The cap closes the outer face of a toy-car wheel and takes the head of the screw that holds the wheel on. Pupils should see at a glance whether the wheel turns, so it mustn't be a blank disc.

Datum: the axle is z, outward, with z = 0 in the wheel's mid-plane. The cap drops into a recess of 14.2 mm radius above z = 9, narrowing to 13.9 at its floor, z = 1.8. The hub's rim is at z = 13. A central post, 6.2 mm across, ends at z = 5.3. Five bosses, 4.4 mm across, stand 13.7 mm from the axle, 72° apart from +x, with tops at z = 7.8.

The screw is 2 × 25 with a 3.8 mm head, 1.6 high. It must bite at least 7 mm into a motor shaft whose tip is at z = −10.7. 80,000 a year, the same for every wheel.

I make it a moulded ABS wheel face with five forked spokes, whose open windows show the turning. Each fork straddles a boss, and notches under the rim fit over the bosses, so the cap cannot turn in the hub.

The screw's head sits in a central cup. The cup's floor runs from z = 5.3, on the post, to 6.5, so the screw clamps 1.2 mm of plastic against solid hub. That leaves 25 − 6.5 − 10.7 = 7.8 mm in the shaft. The cup is 5.6 mm wide at the bottom, which clears the head, and the face ends at z = 12.2, inside the hub's rim.

The outside is 28.1 mm across, 0.3 mm smaller than the recess. The mould parts at z = 9, halfway down the windows, and they taper below it. A gate stub would foul a gap of only 0.15 mm, so the rim has a flat 0.35 mm deep there, which gives the stub 0.5 mm.

CAD program (CadQuery, mm):

```python
"""Wheel cap. Drawn in the wheel's own frame. The wheel screw clamps the floor of its cup."""

import math
import cadquery as cq

M2_HOLE = 2.4
HUB_SCREWS = 5
HUB_SCREW_CIRCLE = 13.7
HUB_BOSS_D = 4.4
HUB_BOSS_TOP = 7.8
CAP_R = 14.2
CAP_SEAT = 5.3
CAP_PARTING = 9
CAP_TOP = 12.2
CAP_RIM = 1.5
CAP_HUB_R = 3.9
CAP_BORE_R = 2.9
CAP_PLAY = 0.3  # on the diameter
CAP_GATE_FLAT = 0.35  # depth of the flat on its rim that keeps the gate's stub off the hub
AXLE_SCREW_SEAT = 6.5
MOULDED_PLAY = 0.25  # between two moulded pieces


def polar(radius, degrees):
    return radius * math.cos(math.radians(degrees)), radius * math.sin(math.radians(degrees))


def cap_windows():
    """The openings between five forked spokes; each fork straddles a screw boss of the hub."""
    fork, stem, branch, splay = 7, 2, 1.1, 29
    dx, dy = polar(CAP_R - fork, splay)
    crotch = fork + (branch * math.hypot(dx, dy) - stem / 2 * dx) / dy
    half = [(0, stem / 2), (fork, stem / 2), (fork + dx, stem / 2 + dy), (crotch + 1.2 * dx, 1.2 * dy)]
    spoke = [(x, -y) for x, y in half] + [(crotch, 0)] + half[::-1]
    windows = (
        cq.Sketch()
        .circle(CAP_R - CAP_RIM)
        .circle(CAP_HUB_R, mode="s")
        .parray(0, 0, 360, HUB_SCREWS)
        .polygon(spoke + spoke[:1], mode="s")
        .reset()
        .clean()
        .vertices()
        .fillet(0.3)
        .reset()
    )
    return windows.faces().vals()


outer, rim, face = CAP_R - CAP_PLAY / 2, CAP_R - CAP_RIM, CAP_TOP - 0.3
section = [(M2_HOLE / 2, CAP_SEAT), (outer - 0.2, CAP_SEAT), (outer, CAP_PARTING), (outer, CAP_TOP - 0.4), (outer - 0.4, CAP_TOP), (rim + 0.4, CAP_TOP), (rim + 0.1, face), (CAP_HUB_R - 0.1, face),
           (CAP_HUB_R - 0.3, CAP_TOP), (CAP_BORE_R + 0.2, CAP_TOP), (CAP_BORE_R, face), (CAP_BORE_R - 0.1, AXLE_SCREW_SEAT), (M2_HOLE / 2, AXLE_SCREW_SEAT)]
cap = cq.Workplane("XZ").polyline(section).close().revolve(360, (0, 0, 0), (0, 1, 0))

# the windows widen by a degree from the parting down to the seat
depth = CAP_PARTING - CAP_SEAT
for window in cap_windows():
    outline = window.outerWire()
    waist = outline.moved(cq.Location((0, 0, CAP_PARTING)))
    foot = outline.offset2D(depth * math.tan(math.radians(1)), "intersection")[0].moved(cq.Location((0, 0, CAP_SEAT)))
    cap = cap.cut(cq.Workplane(obj=cq.Solid.extrudeLinear(waist, [], cq.Vector(0, 0, CAP_TOP - CAP_PARTING))))
    cap = cap.cut(cq.Workplane(obj=cq.Solid.makeLoft([waist, foot], True)))

# notches over the bosses, which clock it
notch = cq.Solid.makeCone(HUB_BOSS_D / 2 + 0.15, HUB_BOSS_D / 2, HUB_BOSS_TOP + MOULDED_PLAY - CAP_SEAT)
cap = cap.cut(
    cq.Workplane("XY", origin=(0, 0, CAP_SEAT))
    .polarArray(HUB_SCREW_CIRCLE, 0, 360, HUB_SCREWS)
    .eachpoint(lambda loc: notch.moved(loc), True)
)

# a flute down each spoke
cap = cap.cut(
    cq.Workplane("XY", origin=(0, 0, face))
    .polarArray(5.7, 0, 360, HUB_SCREWS)
    .box(2.6, 0.6, 0.6)
)

# the gate's flat, with half a degree of draft below the parting
flat = CAP_GATE_FLAT - outer
gate_flat = (
    cq.Workplane("XZ")
    .polyline([
        (flat - CAP_RIM, CAP_SEAT),
        (flat + depth * math.tan(math.radians(0.5)), CAP_SEAT),
        (flat, CAP_PARTING),
        (flat, CAP_TOP),
        (flat - CAP_RIM, CAP_TOP),
    ])
    .close()
    .extrude(CAP_R / 2, both=True)
)
cap = cap.cut(gate_flat)

result = cap
```
